A toy tank has a lit radiator grille in its nose, and this is the window that makes it. The opening is 40.6 mm wide and 10 mm high, measured down its slope from the top edge. The surrounding wall is 1.6 mm thick and leans 10 degrees, foot to the rear. Behind it the side walls of the housing are 42.4 mm apart at the top edge and 41.7 mm at the foot of the opening. Two opaque forks of a slider stand between them, 12.5 to 17.6 mm from the middle on each side, and come as near as 1.9 mm behind the wall's outer face. Until another piece closes the top, the window can be dropped in from above.

One 5 mm lamp points forward at the middle, 4.9 mm below the top edge, with its tip 3.8 mm behind the wall's outer face. The whole width should glow, and it should look like a slatted grille when the lamp is off. Children will pick at it with their nails, and it must not splinter. Please plan for 200,000 a year.

Light has to pass and small fingers must not break it, so the window is clear polycarbonate, moulded with the slats in the polished half of the tool. The pane is 40 mm wide, 9.25 mm high and 1.2 mm thick. Its back is 2.2 mm from the lamp's tip and 0.3 mm from the forks.

Eight upright slats at a pitch of 4.4 mm stand up to 1 mm proud of the pane. Their flanks slope 12 degrees, which frees them from the tool and bends some of the lamp's light sideways. Whether the ends of the pane glow enough, with one lamp so close behind the middle and the forks shading the ends, is to be tested. A narrow rib at each end finishes the row. The tool parts at the pane's back. From there the pane's edges and the end ribs narrow forwards by 1 degree, and the flanges rearwards: straight sides, up to 1.9 mm deep, would scuff in the tool.

To hold it, a flange behind each end reaches 20.7 mm from the middle, 0.4 mm past the edge of the opening. It lies against the back of the 1.6 mm wall, so the window cannot be pulled out forwards, and it gives the glue a face that nobody sees.

CAD program (build123d, mm):

```python
"""Front lens, drawn upright: z runs up the slope of the wall, and the slats point toward -x.

The origin is the middle of the opening's top edge, on the wall's outer face.
"""

import math
from build123d import *

DRAFT = 1
GRILLE_H = 10
LENS_HALF = 20
TOP = Plane.XY
END = Plane.YZ


def flatten(items):
    return [s for item in items for s in (flatten(item) if isinstance(item, (list, tuple)) else [item])]


def join(*solids):
    add(flatten(solids))


def pair(*solids):
    """The solids and their twins on the other side."""
    return [twin for s in flatten(solids) for twin in (s, s.mirror(Plane.XZ))]


def rect(u0, u1, v0, v1):
    return [(u0, v0), (u1, v0), (u1, v1), (u0, v1)]


def inset(points, by):
    """The outline drawn in by so much, with mitred corners."""
    by *= math.copysign(1, sum(a[0] * b[1] - b[0] * a[1] for a, b in zip(points, points[1:] + points[:1])))
    out = []
    for before, here, after in zip(points[-1:] + points, points, points[1:] + points[:1]):
        a, b = (Vector(here) - Vector(before)).normalized(), (Vector(after) - Vector(here)).normalized()
        mitre = (a + b) * (by / (1 + a.dot(b)))
        out.append((here[0] - mitre.Y, here[1] + mitre.X))
    return out


def sewn(outlines):
    solid = Solid(Shell([Face(Wire.make_polygon(points)) for points in outlines]))
    return solid.fix()


def between(low, high):
    return sewn([low, high, *([a, b, d, c] for a, b, c, d in zip(low, low[1:] + low[:1], high, high[1:] + high[:1]))])


def taper(points, h0, h1, draft=DRAFT, plane=TOP):
    """An outline at height h0, extruded to h1; it narrows by the draft on the way."""
    far = inset(points, abs(h1 - h0) * math.tan(math.radians(draft)))
    return between(*([plane.from_local_coords((u, v, h)) for u, v in outline] for outline, h in ((points, h0), (far, h1))))


def block(u0, u1, v0, v1, h0, h1, draft=DRAFT, plane=TOP):
    return taper(rect(u0, u1, v0, v1), h0, h1, draft, plane)


low, slats = 0.3 - GRILLE_H, 8
with BuildPart() as lens:
    # the tool parts at the pane's back, x = 1.6, and all sides narrow away from it
    join(block(-LENS_HALF, LENS_HALF, low, -0.45, 1.6, 0.4, DRAFT, END))
    join(pair(block(LENS_HALF - 1.6, LENS_HALF + 0.7, low + 0.6, -0.45, 1.6, 2.7, DRAFT, END)))  # glue flanges
    join([block(y - 0.8, y + 0.8, low + 0.8, -1.2, 0.5, -0.6, 12, END) for y in (4.4 * (k - (slats - 1) / 2) for k in range(slats))])
    join(pair(block(LENS_HALF - 1.4, LENS_HALF, low, -0.45, 1.6, -0.3, DRAFT, END)))  # end ribs, flush with the pane's edges

result = lens.part
```
